Each lower corner of a 210 kg machine frame needs a piece that joins the frame to its levelling foot. That makes four a machine, 240 a year.

Take the leg's axis as the datum, with x and y along the two bottom rails. Leg and rails are 40 mm wide and end flush underneath. The leg has an M8 thread on its axis. The rails have slots along their middles that take M6 nuts anywhere from about x or y = 30 outward. The foot has an M12 stem and stands at x = 27, y = 27, inside the frame's outline; its height is set by turning the stem.

On an uneven floor two feet may carry everything, about 1,030 N each. Swivel casters start 70 mm from the leg's axis along one rail. The floor is mopped now and then.

The foot stands beside the leg, not under it, so the plate has to bridge the inner corner between the two rails. I give it a 32 mm wide arm under each rail, 60 mm long, and join the arms' ends with a slanting edge. The foot then pushes up between the places where the plate bears on the two rails, and doesn't try to peel it off. At 60 mm the arms also end clear of the casters.

One 9 mm hole takes the leg's M8 screw, and two 6.6 mm holes at 48 mm take M6 screws into the rails' slots. The stem's thread sets the thickness: 12 mm of S235 gives M12 one full diameter of engagement without a welded nut.

The outline is cut by laser with 4 mm corners, then the holes are drilled and tapped in a jig. Zinc plating deals with the wet floor.

CAD program (build123d, mm):

```python
"""Foot plate. Under a corner of the frame: the origin lies under the leg, and x and y run along the two rails."""

from collections import namedtuple
from build123d import *

UP, DOWN = Vector(0, 0, 1), Vector(0, 0, -1)
CUT = Mode.SUBTRACT
COARSE = {3: 0.5, 4: 0.7, 5: 0.8, 6: 1, 8: 1.25, 10: 1.5, 12: 1.75}
CLEAR = {3: 3.4, 4: 4.5, 5: 5.5, 6: 6.6, 8: 9}
Holes = namedtuple("Holes", "kind d points along depth blind sink pitch")


def drilled(d, points, along, depth, blind=False, sink=0):
    return Holes("drill", d, points, along, depth, blind, sink, 0)


def tapped(d, points, along, depth, blind=False, pitch=None):
    return Holes("tap", d, points, along, depth, blind, 0, pitch or COARSE[d])


def level(points, z):
    """Plan points at one height."""
    return [(x, y, z) for x, y in points]


FOOT_INSET = 27
FOOT_PLATE, FOOT_PLATE_T, FOOT_PLATE_HOLE = (16, 60), 12, 48  # half the width, and the reach along each rail
FOOT_PLATE_SCREWS = [(FOOT_PLATE_HOLE, 0), (0, FOOT_PLATE_HOLE)]
FOOT_PLATE_HOLES = [
    drilled(CLEAR[8], [(0, 0, FOOT_PLATE_T)], DOWN, FOOT_PLATE_T),
    drilled(CLEAR[6], level(FOOT_PLATE_SCREWS, FOOT_PLATE_T), DOWN, FOOT_PLATE_T),
    tapped(12, [(FOOT_INSET, FOOT_INSET, FOOT_PLATE_T)], DOWN, FOOT_PLATE_T),
]


def on(point, out=UP, across=None):
    """A place at a point, with its z along out and its x along across."""
    return Location(Plane(origin=Vector(point), x_dir=across, z_dir=out))


def outline(points, plane=Plane.XY):
    with BuildSketch(plane) as sketch:
        with BuildLine():
            Polyline(*points, close=True)
        make_face()
    return sketch.sketch


def spun(points, mode=Mode.ADD):
    """Revolves (radius, z) points about z."""
    revolve(outline(points, Plane.XZ), Axis.Z, mode=mode)


def drill_size(row):
    return {"tap": round(row.d - row.pitch + 0.01, 1), "ream": round(row.d - 0.2, 1) if row.d < 13 else round(row.d) - 0.25}.get(row.kind, row.d)


def drill_depth(row):
    """To the end of the drill's full diameter."""
    return row.depth + row.blind * {"tap": 3 * row.pitch, "ream": 1}.get(row.kind, 0)


def bore(rows):
    for row in rows:
        r, pilot, end = row.d / 2, drill_size(row) / 2, drill_depth(row)
        mouth = [(row.sink / 2, 0), (r, row.sink / 2 - r)] if row.sink else [(r, 0)]
        floor = [(pilot, row.depth), (pilot, end)] if end > row.depth else []
        point = 0.6 * pilot if row.blind and row.kind != "flat" else 0
        with BuildPart(mode=Mode.PRIVATE) as hole:
            spun([(0, 0), *mouth, (r, row.depth), *floor, (0, end + point)])
        with Locations(*[on(p, row.along) for p in row.points]):
            add(hole.part, mode=CUT)


half, reach = FOOT_PLATE
with BuildPart() as part:
    with BuildSketch() as sketch:
        Polygon((-half, -half), (reach, -half), (reach, half), (half, reach), (-half, reach), align=None)
        fillet(sketch.vertices(), 4)
    extrude(amount=FOOT_PLATE_T)
    bore(FOOT_PLATE_HOLES)

result = part.part
```
